Job: carry the switchgear in a control cabinet, so that it can be wired on the bench and put in as one unit. Thirty a year.

Heights are from the cabinet's underside, widths from its middle. The plate goes in through a door opening of ±358 mm, from 22 to 738 mm high. Four M6 screws hold it at ±320, at heights 57 and 715, on spacers 8 mm off the back wall. Three 620 mm device rails lie at heights 150, 340 and 590, each held by M5 screws at ±295. The devices weigh about 8.5 kg in all. Cables come through a slot in the back wall, 240 x 44 mm with 12 mm corners, its middle at height 460.

Nobody can reach behind the plate once it is in. The cabinet is dry inside.

A flat sheet does this job: 2.5 mm galvanised steel, laser-cut. The zinc protects it without paint and leaves the surface conductive under the devices.

At 690 x 700 mm it passes the 716 mm door opening, with 13 mm at each side and 3 mm at the top. Four 6.6 mm holes take the cabinet's screws, at least 20 mm from the edges.

The rails' screws can't have loose nuts, since the back is out of reach. Six 6.4 mm holes take M5 clinch nuts instead, pressed in from behind. They stand 2 mm proud, within the 8 mm gap. The cable slot repeats the one in the back wall, so one edge lining can run through both.

The part in build123d (millimetres):

```python
"""Mounting plate, drawn where it stands in the machine: the cabinet's underside is at z = 30, its middle at y = 0, and its back wall lies behind the plate, towards -x."""

from itertools import product as grid
from build123d import *

LENGTH = 1500
FLOOR = 130
CLEAR = {3: 3.4, 4: 4.5, 5: 5.5, 6: 6.6, 8: 9, 10: 11}  # clearance holes
CLINCH = {4: 5.4, 5: 6.4}  # holes for self-clinching nuts
BEAM_H = 80
PAN_T = 3
BEAM_Z = FLOOR - PAN_T - BEAM_H / 2
CABINET_RAIL_Z = 745
SHEET_T = 2
CABINET_X = (LENGTH + SHEET_T, 1645)
CABINET_Z = (30, 790)
CABINET_T = 1.5
CABINET_SCREWS = list(grid((-320, 320), (BEAM_Z, CABINET_RAIL_Z)))
MOUNT_X, MOUNT_T = CABINET_X[0] + CABINET_T + 8, 2.5
RAILS_Z, RAIL_SCREWS_Y, CABLE_SLOT_Z, CABLE_SLOT = (180, 370, 620), (-295, 295), 490, (240, 44, 12)
CUT = Mode.SUBTRACT
WAYS = {"X": Vector(1, 0, 0), "Y": Vector(0, 1, 0), "Z": Vector(0, 0, 1)}


def prism(sketch, axis, start, end, mode=Mode.ADD):
    """Extrudes a sketch along an axis; its coordinates are (y, z) for X, (x, z) for Y and (x, y) for Z."""
    plane = {"X": Plane.YZ, "Y": Plane.XZ, "Z": Plane.XY}[axis]
    extrude(Pos(WAYS[axis] * min(start, end)) * (plane * sketch), abs(end - start), dir=WAYS[axis], mode=mode)


def rect(a, b, r=0):
    """A rectangle over the spans a and b."""
    with BuildSketch() as sketch, Locations((sum(a) / 2, sum(b) / 2)):
        size = abs(a[1] - a[0]), abs(b[1] - b[0])
        RectangleRounded(*size, r) if r else Rectangle(*size)
    return sketch.sketch


def both(size):
    return -size, size


def discs(spots, d):
    with BuildSketch() as sketch, Locations(*spots):
        Circle(d / 2)
    return sketch.sketch


def holes(axis, spots, d, start, end):
    prism(discs(spots, d), axis, start, end, CUT)


def opening(wide, high, r):
    """A round hole, a slot or a window with round corners."""
    with BuildSketch() as sketch:
        Circle(r) if wide == high else SlotOverall(wide, high) if high == 2 * r else RectangleRounded(wide, high, r)
    return sketch.sketch


def cable_slot():
    return Pos(0, CABLE_SLOT_Z) * opening(*CABLE_SLOT)


with BuildPart() as plate:
    through = (MOUNT_X, MOUNT_X + MOUNT_T)
    prism(rect(both(345), (CABINET_Z[0] + 35, CABINET_Z[1] - 25), 3), "X", *through)
    prism(cable_slot(), "X", *through, CUT)
    holes("X", CABINET_SCREWS, CLEAR[6], *through)
    holes("X", list(grid(RAIL_SCREWS_Y, RAILS_Z)), CLINCH[5], *through)

result = plate.part
```
